- This is the left wall of a short hollow post that carries a nodding robot head on a desk. One a year, indoors.
- Datum: the post's centre plane, the top of the base disc, and the inner face of the front cover.
- Base disc: M3 screws come up through it 6.5 mm left of centre, 8.5 and 55.5 mm back.
- Front cover: its foot lies over the front screw, 1.5 mm above the disc, and holds that screw's nut. Nothing above holds a nut for the rear screw.
- The cover's top slopes up 12° to the rear. Its underside is 71 mm up at the front.
- Neck plate: its outer face is 14 mm left of centre. M3 screws go through into spacers 26.5 mm back and 71.5 up, and 50.5 back and 46.5 up.
- A matching wall takes the other side of the centre plane.
- Load: half of a 0.8 kg head and neck, and of 0.83 N m when the nod jams.

The wall must tie the neck plate to the disc, and both joints are flat faces at right angles. One bent sheet does that without a separate bracket. I laser-cut it from 1.5 mm 5052, which bends well and matches the gap under the cover's foot.

The foot turns inward and is 15 mm wide. From an outer face 15.5 mm off centre, it stops 0.5 mm short of the centre plane. It runs the full 62.5 mm depth, which leaves 7 mm behind the rear screw.

The two foot holes differ. The front one is 3.8 mm, M3 clearance plus 0.4 for bending error, since its nut sits in the cover. The rear one is 4.2 mm for a clinch nut pressed into this foot.

The top edge follows the cover's underside at 12°. The load is small: 0.83 N m over the 47 mm between the screws is 18 N, even if this side took it all.

The part in build123d (millimetres):

```python
"""Left post side: x runs to the rear, y up, and z from the outer face toward the post's centre plane, which is at z = 15.5.
The top of the base disc is at y = -179.5, and the inner face of the front cover at x = -16.5."""

import math
from build123d import *

PITCH_Z = 190
CLEAR = {2: 2.4, 3: 3.4, 4: 4.5}
BENT_PLAY = 0.4
FAR = 110  # length of the bent strip, beyond both ends of the wall
SHEET, FRAME_GAP = 1.5, 25
POST_FRONT, POST_BACK, POST_TOP, POST_SLOPE = -18, 46, -107, 12
FOOT_W, FOOT_SCREW_X, FRONT_FOOT, REAR_FOOT = 15, 6.5, -8, 39
CLINCH_HOLE = 4.2
POST_SPACERS = [(10, -108), (34, -133)]
BOARD_T = 9
CUT = Mode.SUBTRACT


def under_slope(y, under):
    return (y, POST_TOP + (y - POST_FRONT) * math.tan(math.radians(POST_SLOPE)) - under / math.cos(math.radians(POST_SLOPE)))


FRAME_X = FRAME_GAP / 2 + SHEET
POST_W = 2 * (FRAME_X + SHEET)
POST_LOW = BOARD_T + SHEET - PITCH_Z
FOOT_HOLES = [(FRONT_FOOT, CLEAR[3] + BENT_PLAY), (REAR_FOOT, CLINCH_HOLE)]


def rounded(corners):
    """A polygon through (x, y, corner radius)."""
    with BuildSketch() as outline:
        Polygon(*[c[:2] for c in corners], align=None)
        for x, y, r in corners:
            if r:
                fillet(outline.vertices().sort_by_distance((x, y, 0))[0], r)
    return outline.sketch if outline.face().normal_at().Z > 0 else Sketch([-outline.face()])


def bent_strip(corners, width, t):
    """Sheet bent, with an inside radius of t, through these corners of its outer face, which turn left; the strip runs along z, about 0."""
    points = [Vector(c) for c in corners]
    inward = [Vector(0, 0, 1).cross(b - a).normalized() for a, b in zip(points, points[1:])]
    inner = [p + (m + n) * (t / (1 + m.dot(n))) for p, m, n in zip(points, [inward[0], *inward], [*inward, inward[-1]])]
    bends = [0, *[1] * (len(points) - 2), 0]
    section = rounded([(p.X, p.Y, 2 * t * b) for p, b in zip(points, bends)] + [(p.X, p.Y, t * b) for p, b in zip(inner, bends)][::-1])
    return extrude(section, amount=width / 2, both=True, mode=Mode.PRIVATE)


def post_side_outline(low):
    front = POST_FRONT + SHEET
    outline = rounded([(front, low, 0), (POST_BACK, low, 0), (*under_slope(POST_BACK, SHEET), 3), (*under_slope(front, SHEET), 2)])
    with BuildSketch() as side:
        add(outline)
        with Locations(*POST_SPACERS):
            Circle(CLEAR[3] / 2, mode=CUT)
    return side.sketch


outline, angle = post_side_outline(POST_LOW), bent_strip([(0, 0), (0, POST_LOW), (FOOT_W, POST_LOW)], FAR, SHEET)  # the foot turns inward
with BuildPart() as side:
    extrude(outline, amount=FOOT_W)
    with Locations(Rot(0, -90, 0)):
        add(angle, mode=Mode.INTERSECT)
    for y, d in FOOT_HOLES:
        with Locations(Location((y, POST_LOW, POST_W / 2 - FOOT_SCREW_X), (90, 0, 0))):
            Hole(d / 2, SHEET)

result = side.part
```
